This is the right half of a hollow, painted iceberg on an indoor show robot; two a year. The datum is on the base board's top, at the robot's middle: x right, y back, z up, in mm.

- The foot is glued to the board's rim.
- The left half meets it on a plane through x = -15 at z = 0, leaning 13° to the left. The left half is placed first.
- A penguin stands at x = -22, y = 20 on a level top at z = 297. Its 8 mm dowel reaches 20 mm in.
- A second penguin's back, of 240 mm radius, sinks 11 mm into the front at x = -55, z = 193.
- The front starts at y = -250 and leans back 20°. The back stays within y = 178 up to z = 57, then leans in 24°.
- Inside, wheels reach z = 31 and wiring z = 60.

Stay within x = 280. People lift the robot by the ice; half of its 55 N comes here.

A big, light, faceted shape in pairs suits milled foam. The seam is one sawn plane. It leans so that this half rests on the other, and its own weight closes the glue joint.

The outside is built from level sections with straight facets and rounded ridges, on a 9 mm upright foot. The edge of the top is rounded over its last 7 mm of height.

The hollow is cut from below in terraces that narrow upward, 18 mm apart, so the cutter meets no undercut. The wall is 12 mm measured level, which leaves 10 to 11 mm square to the leaning faces at its thinnest. Behind the second penguin it is 34 mm, so that over 20 mm remain once the 11 mm recess is cut. The lowest terrace, at z = 35, is almost as wide as the block and clears the wheels. The third, at z = 71, is still wide enough to clear the wiring.

The hollow ends 28 mm under the top. The 8.1 mm dowel hole is 22 mm deep and leaves 6 mm of foam below it.

The model, in CadQuery:

```python
"""Right ice. Here z counts from the floor, 79 mm below the base board's top."""

import math
import cadquery as cq

TUBE = 10
RAIL_Z = 70
RAIL_TOP = RAIL_Z + TUBE / 2
DECK_T = 4
ICE_Z, PLATFORM_Z = RAIL_TOP + DECK_T, 376
FRONT_Y, FRONT_LEAN = -250, 20
SEAM_X, SEAM_LEAN = -15, 13
BACK_Y, BACK_KNEE, BACK_LEAN = 178, 136, 24  # upright to the knee, then leaning in
SHOULDER_R, ICE_FOOT = 7, 9  # round of the platform's edge; upright foot of each block
SHOULDER_ANGLES = [math.radians(a) for a in (0, 20, 40, 60)]
FOOT_Z = ICE_Z + ICE_FOOT
RIGHT_ROWS = [  # z; x of the front ridge; kink, side ridge and hollow as x, y; x of the back ridge
    (FOOT_Z, 224, (243, -186), (268, -34), (156, 82), 106),
    (135, 186, (204, -168), (223, -26), (138, 78), 100),
    (180, 151, (168, -152), (180, -18), (120, 73), 90),
    (230, 106, (128, -134), (147, -8), (103, 66), 80),
    (280, 60, (90, -114), (118, 2), (89, 58), 70),
    (330, 36, (62, -92), (92, 12), (76, 51), 62),
    (PLATFORM_Z, 26, (44, -70), (70, 14), (64, 45), 56),
]
LEFT_ROWS = [  # z; how far the front stands out of its plane; x of the front ridge; side ridge as x, y; x of the back ridge; rounding
    (FOOT_Z, 0, -232, (-256, -20), -202, 58),
    (135, 0, -218, (-243, -18), -198, 46),
    (180, 0, -204, (-230, -14), -195, 37),
    (230, 0, -188, (-215, -10), -190, 30),
    (280, 0, -170, (-199, -6), -184, 26),
    (330, 1, -153, (-180, -4), -173, 22),
    (370, 6, -140, (-160, -6), -155, 18),
    (410, 15, -128, (-138, -12), -135, 13),
    (450, 25, -120, (-125, -20), -122, 8),
    (485, 34, -121, (-123, -30), -121, 5),
]
COVE_X, COVE_Z, COVE_R, COVE_DEPTH = -55, 272, 240, 11  # the hollow behind the small penguin
ICE_WALL, SEAT_WALL, SEAT_FROM = 12, 34, 220  # wall, measured level; the front's wall from that height up, behind the small penguin
HOLLOW_STEPS = [ICE_Z + 35 + 18 * k for k in range(14)]  # the hollow narrows in terraces
DOWEL_HOLE = 8.1
DOWEL_L = 50
DOWEL_IN = 20
BIG = dict(at=(-22, 20, PLATFORM_Z + 10))
SMALL = dict(
    at=(-80, -236, 228),
    rows=[(0, 56, 56), (10, 92, 92), (30, 123, 123), (62, 140, 140), (94, 135, 135), (120, 109, 109), (140, 68, 68)])  # z, width, depth
ROOM = 1200  # wider than the whole iceberg


def tan(degrees):
    return math.tan(math.radians(degrees))


def front_y(z):
    return FRONT_Y + (z - ICE_Z) * tan(FRONT_LEAN)


def back_y(z):
    return BACK_Y - (z - BACK_KNEE) * tan(BACK_LEAN)


def on_front(x, z):
    """The iceberg's front at that place, with its normal outward."""
    return cq.Plane(origin=(x, front_y(z), z), xDir=(1, 0, 0), normal=(0, -1, tan(FRONT_LEAN)))


SEAM_PLANE = cq.Plane(origin=(SEAM_X, 0, ICE_Z), xDir=(0, 1, 0), normal=(1, 0, tan(SEAM_LEAN)))
SEAT_Z = SMALL["rows"][3][0]  # the small penguin's dowel leaves its back at the widest row
BIG_DOWEL = (BIG["at"][0], BIG["at"][1], BIG["at"][2] + DOWEL_IN)
SMALL_DOWEL = (SMALL["at"][0], SMALL["at"][1] + SMALL["rows"][3][2] / 2 - DOWEL_IN, SMALL["at"][2] + SEAT_Z)


def carved(z, corners, rounds):
    """A level section through the ice: straight facets, each ridge rounded off over its own length."""
    points = [cq.Vector(c) for c in corners]
    ins = [p + (points[k - 1] - p).normalized() * r for k, (p, r) in enumerate(zip(points, rounds))]
    outs = [p + (points[(k + 1) % len(points)] - p).normalized() * r for k, (p, r) in enumerate(zip(points, rounds))]
    section = cq.Workplane("XY", origin=(0, 0, z)).moveTo(outs[-1].x, outs[-1].y)
    for start, p, end in zip(ins, points, outs):
        section = section.lineTo(start.x, start.y).bezier([(start.x, start.y), (p.x, p.y), (end.x, end.y)])
    return section.close()


def row_at(rows, z):
    """A row of sizes at any height between two given ones."""
    below, above = next(pair for pair in zip(rows, rows[1:]) if z <= pair[1][0])
    share = (z - below[0]) / (above[0] - below[0])
    return [cq.Vector(a) + (cq.Vector(b) - cq.Vector(a)) * share if isinstance(a, tuple) else a + (b - a) * share for a, b in zip(below, above)]


def terrace(z):
    """The hollow's outline under the terrace at z, one wall inside both blocks."""
    _, front, _, ridge, hollow, back = row_at(RIGHT_ROWS, z)
    _, _, left_front, left_ridge, left_back, size = row_at(LEFT_ROWS, z)
    wall, near = ICE_WALL, front_y(z) + (SEAT_WALL if z >= SEAT_FROM else ICE_WALL)
    far = min(back_y(z), BACK_Y) - wall
    corners = [cq.Vector(left_front + wall, near), cq.Vector(front - wall, near), ridge - cq.Vector(1.4 * wall, 0), hollow - cq.Vector(wall, 0.4 * wall),
               cq.Vector(back - wall, far), cq.Vector(left_back + wall, far), left_ridge + cq.Vector(wall, 0)]
    room = [0.48 * min((p - corners[k - 1]).Length, (p - corners[(k + 1) % 7]).Length) for k, p in enumerate(corners)]
    return carved(ICE_Z, corners, [min(r, most) for r, most in zip((size + 20, 36, 30, 20, 20, 36, 40), room)])


def bay():
    """The hollow under the ice."""
    room = terrace(HOLLOW_STEPS[0]).extrude(HOLLOW_STEPS[0] - ICE_Z)
    for z in HOLLOW_STEPS[1:]:
        room = room.union(terrace(z).extrude(z - ICE_Z))
    return room


def cove():
    middle = on_front(COVE_X, COVE_Z).toWorldCoords((0, 0, COVE_R - COVE_DEPTH))
    return cq.Workplane("XY").sphere(COVE_R).translate(middle)


def ice_cuts():
    """What both blocks lose: the bay, the cove, and the holes for the dowels."""
    big_hole = cq.Workplane("XY", origin=BIG_DOWEL).circle(DOWEL_HOLE / 2).extrude(-(DOWEL_L + 2))
    small_hole = cq.Workplane("XZ", origin=SMALL_DOWEL).circle(DOWEL_HOLE / 2).extrude(-(DOWEL_L + 2))
    return bay().union(cove()).union(big_hole).union(small_hole)


def drawn_in(corners, by):
    """The corners of a section whose sides have all moved inward."""
    sides = [((corners[k - 1] - p).normalized(), (corners[(k + 1) % len(corners)] - p).normalized()) for k, p in enumerate(corners)]
    return [p + (a + b) * (by / b.cross(a).z) for p, (a, b) in zip(corners, sides)]


def loft(sections):
    return cq.Workplane(obj=cq.Solid.makeLoft([section.val() for section in sections]))


def carve(rows, shoulder):
    """A block through level sections (z, corners, rounds), on an upright foot, with a round shoulder at its top."""
    top, rounds = rows[-1][0], rows[-1][2]
    levels = [(top - shoulder * (1 - math.sin(a) / math.sin(SHOULDER_ANGLES[-1])), shoulder * (1 - math.cos(a))) for a in SHOULDER_ANGLES]
    crown = [carved(z, drawn_in(row_at([(row[0], *row[1]) for row in rows], z)[1:], by), rounds) for z, by in levels]
    sections = [carved(*row) for row in rows[:-1]] + [crown[0]]
    foot = carved(*rows[0]).extrude(-ICE_FOOT)
    before_back = cq.Workplane("XZ", origin=(0, BACK_Y, 0)).rect(ROOM, ROOM).extrude(ROOM)
    return loft(crown).union(loft(sections)).union(foot).intersect(before_back)


def right_outside():
    """The right block's ridges and its level top, running on past the seam."""
    past = -160
    return carve([(z, [(past, front_y(z)), (front, front_y(z)), kink, ridge, hollow, (back, back_y(z)), (past, back_y(z))],
                   [30, 10 + (z - FOOT_Z) / 12, 26, 14, 10, 13, 30]) for z, front, kink, ridge, hollow, back in RIGHT_ROWS], SHOULDER_R)


right_of_seam = cq.Workplane(SEAM_PLANE).rect(ROOM, ROOM).extrude(ROOM)
result = right_outside().intersect(right_of_seam).cut(ice_cuts())
```
